Background: a crank turns this small bevel pinion, which drives the large gear of a sausage stuffer. Distances run along the pinion's axis from the point where it crosses the gear's axis at 90°.

Requirements:
- Mesh with a 16-tooth gear, module 3.25, 20°; its gaps are 5.1 mm wide on the pitch circle and its addendum is 0.6 module. Give 9 teeth and 0.55 mm of backlash.
- The gear's teeth reach from its hub, at 14 mm, to its rim, at 27 mm.
- Sit on a steel shaft whose head is a cone, 7.5 mm across at 20 mm and 21 mm at 33.5 mm, then a 21 mm knurl up to 38 mm.
- Bear against a bush flange, 22 mm across, at 38.1 mm.
- Carry 9.5 N·m, from 50 N on a 189 mm crank.
- Run damp and greased; 20,000 a year.

With so few teeth, the roots decide. At mid-face the pitch radius is about 11.7 mm, so 9.5 N·m puts some 800 N on the teeth. They are made as thick as the mating gap allows, 5.1 - 0.55 = 4.55 mm, and the roots are fully rounded.

The material is PA6-GF30, moulded round the shaft's head so that the knurl carries the torque. The plastic between shaft and tooth roots stays at least 3.5 mm thick over the cone and knurl.

The toe is at 14.5 mm, just clear of the gear's hub. The tips follow their cone to about 30 mm diameter, then run nearly straight to 31 mm at the back. The gaps open toward the toe and so draw along the axis. They run out shortly before the back, which leaves a whole ring behind the teeth. The steel end of the knurl, flush with that ring, takes most of the thrust on the bush: the flange reaches only 0.5 mm beyond the knurl.

Tooth strength has little reserve and needs a test.

The model, in CadQuery:

```python
"""Pinion."""

from math import acos, asin, atan2, cos, hypot, pi, radians, sin, tan
import cadquery as cq

MODULE, GEAR_TEETH, PINION_TEETH, PRESSURE_ANGLE = 3.25, 16, 9, 20
GEAR_GAP, BACKLASH = 5.1, 0.55  # on the pitch circle; the gear has the broader teeth
PINION_GAP = pi * MODULE - GEAR_GAP + BACKLASH
GEAR_ADDENDUM, PINION_ADDENDUM, TIP_PLAY, ROOT_ROUND = 0.6, 0.85, 0.4, 0.6  # in modules
PINION_D, PINION_TOE, PINION_BACK = 31, 14.5, 38
KNURL_D = 21
KNURL_FROM = 33.5
NOSE_D = 7.5
NOSE_FROM = 19
LEAN = 0.15
SHAFT_HEAD = [(0, NOSE_FROM), (NOSE_D / 2 - 1, NOSE_FROM), (NOSE_D / 2, NOSE_FROM + 1), (KNURL_D / 2, KNURL_FROM), (KNURL_D / 2, PINION_BACK)]
CONE_L = MODULE * hypot(GEAR_TEETH, PINION_TEETH) / 2


def cone_angles(teeth):
    """Pitch, tip and root cone angles of the gear or pinion, in radians."""
    own, mate = (GEAR_ADDENDUM, PINION_ADDENDUM) if teeth == GEAR_TEETH else (PINION_ADDENDUM, GEAR_ADDENDUM)
    pitch = asin(MODULE * teeth / 2 / CONE_L)
    return pitch, pitch + atan2(own * MODULE, CONE_L), pitch - atan2((mate + TIP_PLAY) * MODULE, CONE_L)


def tooth_gap(teeth, width, toe, heel):
    """One gap of a straight bevel gear, toward +x: spherical involute flanks that run to the apex, and a fully rounded root."""
    pitch, tip, root = cone_angles(teeth)
    base = asin(sin(pitch) * cos(radians(PRESSURE_ANGLE)))
    foot = root + atan2(ROOT_ROUND * MODULE, CONE_L)

    def involute(cone):
        if cone < base:
            return 0.2 * (cone - base)  # draft below the base cone
        return acos(cos(cone) / cos(base)) / sin(base) - acos(tan(base) / tan(cone))

    cones = [foot + (tip - foot) * i / 5 for i in range(7)]
    spreads = [width / MODULE / teeth + involute(cone) - involute(pitch) for cone in cones]
    sections = []
    for z in (toe, heel):
        flank = [cq.Vector(z * tan(cone) * cos(a), z * tan(cone) * sin(a), z) for cone, a in zip(cones, spreads)]
        other = [cq.Vector(p.x, -p.y, z) for p in flank]
        left, right = cq.Edge.makeSpline(flank), cq.Edge.makeSpline(other)
        bottom = cq.Edge.makeSpline(
            [flank[0], cq.Vector(z * tan(root), 0, z), other[0]],
            tangents=[-left.tangentAt(0), right.tangentAt(0)],
        )
        outside = cq.Vector(1.2 * z * tan(cones[-1]), 0, z)
        outline = cq.Wire.assembleEdges([
            left,
            bottom,
            right,
            cq.Edge.makeLine(other[-1], outside),
            cq.Edge.makeLine(outside, flank[-1]),
        ])
        # flanks and root join into one smooth edge
        sections.append(cq.Face.makeFromWires(outline).clean().outerWire())
    return cq.Workplane(obj=cq.Solid.makeLoft(sections, True))


_, tip, _ = cone_angles(PINION_TEETH)
crown = PINION_D / 2 - 2 * LEAN
pinion = (
    cq.Workplane("XZ")
    .polyline([(0, PINION_TOE), (PINION_TOE * tan(tip), PINION_TOE), (crown, crown / tan(tip)),
               (PINION_D / 2, PINION_BACK), *reversed(SHAFT_HEAD)])
    .close()
    .revolve(360, (0, 0, 0), (0, 1, 0))
)
gap = tooth_gap(PINION_TEETH, PINION_GAP, PINION_TOE - 1, PINION_BACK + 1)
for i in range(PINION_TEETH):
    pinion = pinion.cut(gap.rotate((0, 0, 0), (0, 0, 1), 360 * i / PINION_TEETH))

result = pinion
```
